- Bonds a clear keypad film to a sloping console and gives the keypad its colour.
- Recess in the console: 204.6 x 57.6 mm, corner radius 4.3, 0.58 deep, centred 33.5 mm up from the front edge. The film on top takes 0.28 of that depth.
- Positions as (right of centre, up from the front edge), in mm.
- Raised round keys in the film, 13 across: (11, 33), (65, 33), (84, 33).
- Raised triangular keys, side 17, corners rounded 1.5: (29, 31.5) pointing up, (45.5, 35) pointing down.
- 3 mm lamps shine through from below: (7, 49.5), (28, 49.5), (49, 49.5), (84, 44.5).
- Display window 25 x 13 at (-41, 21).
- The keys flex at each press and must not stick.
- Yearly need: 1,500.

With 0.28 mm of film in a recess 0.58 mm deep, 0.30 mm is left for the layer that bonds it. PET of that thickness, with adhesive, brings the film flush. The part is flat with many openings, so one stroke of a steel-rule die cuts it.

The outline is 204 x 57 mm with 4 mm corners, which leaves 0.3 mm all round in the recess. Each key opening is 0.3 mm larger than the key's foot on every side. Adhesive therefore never reaches the raised flanks, and the keys can flex.

Lamp holes are 3.2 mm across. The display opening keeps its 25 x 13 mm, with 0.8 mm corners that a bent rule can form. The narrowest web, between the right-hand lamp and the key below it, is about 3 mm, enough to stay in one piece while the backing is peeled off and the sheet laid.

CAD program (CadQuery, mm):

```python
"""Overlay. The keypad's self-adhesive backing, cut away under keys, lamps and display."""

import cadquery as cq

OVERLAY_L, OVERLAY_W, OVERLAY_R, OVERLAY_Y, OVERLAY_T = 204, 57, 4, 33.5, 0.3
DISPLAY_AT = (-41, 21)
DISPLAY_L = 25
DISPLAY_W = 13
KEY_D = 13
ARROW_SIDE = 17
KEY_GAP = 0.3
ROUND_KEYS = {"mode": (11, 33), "start": (65, 33), "light": (84, 33)}
ARROW_KEYS = {"up": (29, 31.5, 90), "down": (45.5, 35, -90)}
LAMPS, LAMP_D = [(7 + 21 * i, 49.5) for i in range(3)] + [(84, 44.5)], 3


def rounded_plate(length, width, radius):
    return (
        cq.Workplane("XY")
        .box(length, width, OVERLAY_T, centered=(True, True, False))
        .edges("|Z")
        .fillet(radius)
    )


def triangle(side, grow=0, radius=1):
    """An equal-sided triangle with round corners that points along +x."""
    return (
        cq.Workplane("XY")
        .polygon(3, 2 * (side / 3**0.5 + 2 * grow))
        .extrude(OVERLAY_T)
        .edges("|Z")
        .fillet(radius + grow)
    )


def key_cutouts(grow=0):
    keys = (
        cq.Workplane("XY")
        .pushPoints(list(ROUND_KEYS.values()))
        .circle(KEY_D / 2 + grow)
        .extrude(OVERLAY_T)
    )
    for x, y, turn in ARROW_KEYS.values():
        arrow = triangle(ARROW_SIDE, grow, 1.5)
        keys = keys.union(arrow.rotate((0, 0, 0), (0, 0, 1), turn).translate((x, y, 0)))
    return keys


lamps = cq.Workplane("XY").pushPoints(LAMPS).circle(LAMP_D / 2 + 0.1).extrude(OVERLAY_T)
display = rounded_plate(DISPLAY_L, DISPLAY_W, 0.8).translate((*DISPLAY_AT, 0))

overlay = (
    rounded_plate(OVERLAY_L, OVERLAY_W, OVERLAY_R)
    .translate((0, OVERLAY_Y, 0))
    .cut(key_cutouts(KEY_GAP))
    .cut(lamps)
    .cut(display)
)

result = overlay
```
